- Lower cross member of a bench machine's welded base frame, one at the front and one at the rear.
- Fits between two side rails, 25 mm square, whose inner faces are 650 mm apart. Its top and bottom must lie flush with theirs.
- Datum: middle of its length.
- Below, a floor sheet is held by M4 screws at ±85 and ±255 mm, on the centreline.
- On the outward side, a panel or drawer front is held by M4 screws at 0 and ±280 mm, at mid height. Both sheets must lie flat.
- A drawn-out drawer puts about 90 N on the front member near each end.
- Threads must be reachable from outside only.
- Indoors; 600 a year.

The side rails settle the outside: 25 mm square and 650 mm long. I saw it from S235 square tube with a 3 mm wall, which welds readily and can match the rails. The drawer's load sits close to the welded ends, so bending hardly matters.

The threads decide the holes. Nobody can reach inside a closed tube, so each M4 point takes a blind rivet nut from outside, whose range of 1.5 to 3.5 mm suits the wall. The holes are 6.1 mm, countersunk to 8.3 mm, so that the nuts' heads sink and the sheets lie flat.

Four holes are in the bottom and three in one side, all symmetrical about the middle. The same piece, turned end for end, therefore serves front and rear. A drilling jig sets both rows.

The model, in CadQuery:

```python
"""Cross tube."""

import cadquery as cq

RIVET_HOLE = 6.1
RIVET_HEAD = 8.3
TUBE, TUBE_WALL, TUBE_R = 25, 3, 4
FRAME_HALF = 350
CROSS_HALF = FRAME_HALF - TUBE
CROSS_SCREWS, FLOOR_SCREWS = (-280, 0, 280), (-255, -85, 85, 255)


def box_tube(length, size=(TUBE, TUBE), wall=TUBE_WALL, r=TUBE_R):
    bore = (
        cq.Workplane("XY")
        .box(length, size[0] - 2 * wall, size[1] - 2 * wall)
        .edges("|X")
        .fillet(r - wall)
    )
    return cq.Workplane("XY").box(length, *size).edges("|X").fillet(r).cut(bore)


tube = (
    box_tube(2 * CROSS_HALF)
    .faces("<Z")
    .workplane(origin=(0, 0, 0))
    .pushPoints([(x, 0) for x in FLOOR_SCREWS])
    .cskHole(RIVET_HOLE, RIVET_HEAD, 90, depth=TUBE_WALL)
    .faces(">Y")
    .workplane(origin=(0, 0, 0))
    .pushPoints([(x, 0) for x in CROSS_SCREWS])
    .cskHole(RIVET_HOLE, RIVET_HEAD, 90, depth=TUBE_WALL)
)

result = tube
```
